- Closes the front end of a plastic arm cover on a bench instrument, where hands and sleeves brush past.
- Datum: centre of the cover's end face, 32 wide by 42 high. The cover has 2 mm walls: a top, a full-height outer side, and an inner side that comes down only to 5 mm above centre. It is open below. Along the arm, its outer edges are rounded, by 1.5 mm at the top and 1 mm at the bottom; its inner top edge is square.
- Two arms, mirror images of each other; one piece should fit both.
- A steel channel inside ends 4 mm behind the end face.
- The head of an M4 screw, 7.6 mm across, stands 1.2 mm in front of the end face, 9.75 mm below centre and 1 mm to one side.
- No screws may show. It must stay on when knocked.
- 2,000 a year, in the cover's colour. The cover is ABS.

One piece can fit both arms only if it is symmetrical from side to side, so it holds on to what the two covers share: the top and the upper part of both sides. A tongue, 1.2 mm thick and 3 mm long, runs round there from 7 mm above centre, inside the short wall's edge. It has 0.05 mm of clearance for the bond and ends 1 mm short of the steel channel. Bonding ABS to ABS needs no screws and gives about (27.9 + 2 x 12) x 3 = 156 mm² of joint.

The front is crowned, 2 mm proud at top and bottom and 6 mm in the middle, so that sleeves slide off. Edges along the arm are rounded by 1.5 mm to follow the cover's outer top edge. The cover's inner top edge is square, so its corner stands 0.6 mm outside the nose; a piece that fits both arms can't follow both edges. The edges round the crowned front are rounded by 1 mm, because hands brush past: left square, they would be sharp corners of about 90° at the sides and 110° at top and bottom. At top and bottom the round begins 1.3 mm in front of the cover's end face.

Inside, it is hollow with a 1.6 mm wall in front and round the lower part. That leaves at least 1.5 mm in front of the screw head. From 7 mm above centre, the sides and top must reach in to the tongue, and are about 2 + 0.05 + 1.2 = 3.3 mm thick; they may show sink marks. It is moulded, with 1° of draft except on the tongue's outside, which is straight but only 3 mm long, and gated at the lower edge, where the mark is least seen.

CAD program (CadQuery, mm):

```python
"""Arm nose."""

import cadquery as cq

RUN = 0.05  # clearance for the bond, on each outer face of the tongue
NOTCH_Z1 = 224
CHASSIS_HALF = 93
ARM_Z0, ARM_Z1, ARM_OUT, ARM_END, NOSE_TIP, NOSE_CORNER = NOTCH_Z1, 266, 123, 331, 337, 333
COVER_T = 2
NOSE_WALL, TONGUE_L, TONGUE_T, TONGUE_Z = 1.6, 3, 1.2, 7


def panel(x, u0, u1, v0, v1):
    """A rectangle across the arm at x, from u0 to u1 in Y and v0 to v1 in Z."""
    return cq.Workplane("YZ", origin=(x, (u0 + u1) / 2, (v0 + v1) / 2)).rect(u1 - u0, v1 - v0)


NOSE_W, NOSE_H = ARM_OUT - CHASSIS_HALF + COVER_T, ARM_Z1 - ARM_Z0


def nose_crown(inset):
    """All that lies behind the nose's crowned face."""
    tip, corner, high = NOSE_TIP - ARM_END - inset, NOSE_CORNER - ARM_END - inset, NOSE_H / 2
    return (
        cq.Workplane("XZ")
        .moveTo(corner, -high)
        .threePointArc((tip, 0), (corner, high))
        .lineTo(-TONGUE_L, high)
        .lineTo(-TONGUE_L, -high)
        .close()
        .extrude(NOSE_W, both=True)
    )


y, z, deep = NOSE_W / 2 - COVER_T - RUN, NOSE_H / 2 - COVER_T - RUN, NOSE_TIP - ARM_END + TONGUE_L
room = (
    panel(-TONGUE_L, TONGUE_T - y, y - TONGUE_T, 0, z - TONGUE_T)
    .extrude(deep, taper=1)
    .union(
        panel(0, NOSE_WALL - NOSE_W / 2, NOSE_W / 2 - NOSE_WALL, NOSE_WALL - NOSE_H / 2, TONGUE_Z)
        .extrude(deep, taper=1)
    )
    .intersect(nose_crown(NOSE_WALL))
)

nose = (
    cq.Workplane("YZ")
    .placeSketch(cq.Sketch().rect(NOSE_W, NOSE_H).vertices().fillet(1.5))
    .extrude(NOSE_TIP - ARM_END + 1, taper=1)
    .intersect(nose_crown(0))
)
nose = nose.faces(">X").edges().fillet(1)  # hands brush past the edges round the crowned front
tongue = panel(0, -y, y, TONGUE_Z, z).extrude(-TONGUE_L)  # a tongue that is bonded into the cover

result = nose.union(tongue).cut(room)
```
